A safety laser scanner of 1.2 kg looks down behind a driverless truck from under a sheet-metal hood. Design the piece that holds it there. It must not shift in use, since the scanner's angle sets the protected area.

Origin: centre of the scanner's rear face, with z along its axis out of that face into the body, y across the truck, in mm. The scanner body is 102 square and 100 deep. Two M5 threads in its rear face are at (0, ±35), and its cable leaves at the centre with a plug that needs a 20 hole.

The hood has two upright cheeks, 3 thick, with inner faces at y ±127. Each has 5.5 holes at x = 24 and x = 48, both at z = 45. Screws can be reached only from outside the cheeks. Sixty a year, indoors.

The scanner has to hang between two cheeks 254 mm apart, so a U-shaped bracket does it in one piece. It is laser-cut from 5 mm S235 and bent twice at a 6 mm inside radius, then painted.

The base lies behind the scanner. It has two 5.5 mm holes for its screws and a 20 mm hole for the cable. The ears stand 80 mm high, with their outer faces at ±127 mm against the cheeks. Two screws an ear, 24 mm apart, fix the angle; a single one would let the scanner swing.

Nobody can hold a nut inside the hood, so the ears are tapped M5, and 5 mm of thickness gives six turns. The bracket runs from x = −52 to 62. The longer end leaves 14 mm beyond the outer screw's centre.

CAD program (OpenSCAD, mm):

```openscad
// Scanner cradle.

$fn = 96;
eps = 0.01;

SIDES = [-1, 1];
SKIN_T = 3;
BRACKET_T = 5;
CLEAR_5 = 5.5;  // ISO 273 medium
PORT_D = 20;
VISOR_Y = 130;
CRADLE_X = [-52, 62];
CRADLE_EAR = 80;
CRADLE_HOLES = [[24, 45], [48, 45]];  // across and along the scanner's axis
SCANNER_PITCH = 70;

t = BRACKET_T;
y = VISOR_Y - SKIN_T - t / 2;

// A block from bottom to top, y to either side, with its lower corners rounded.
module trough(y, bottom, top, r) {
    hull() {
        for (s = SIDES)
            translate([s * (y - r), bottom + r])
                circle(r);
        translate([-y, top - 1])
            square([2 * y, 1]);
    }
}

// The section of a strip of thickness t, bent up at both ends with inside radius r.
module folded(y, top, t, r) {
    difference() {
        trough(y + t / 2, -t, top, r + t);
        trough(y - t / 2, 0, top + eps, r);
    }
}

// A hole down through the floor.
module bore(d) {
    translate([0, 0, -t - eps])
        cylinder(d = d, h = t + 2 * eps);
}

difference() {
    translate([CRADLE_X[0], 0, 0])
        rotate([90, 0, 90])
            linear_extrude(CRADLE_X[1] - CRADLE_X[0])
                folded(y, CRADLE_EAR, t, 1.2 * t);

    for (p = CRADLE_HOLES)
        translate([p[0], VISOR_Y, p[1]])
            rotate([90, 0, 0])
                cylinder(d = 5, h = 2 * VISOR_Y);

    for (s = SIDES)
        translate([0, s * SCANNER_PITCH / 2, 0])
            bore(CLEAR_5);

    bore(PORT_D);
}
```
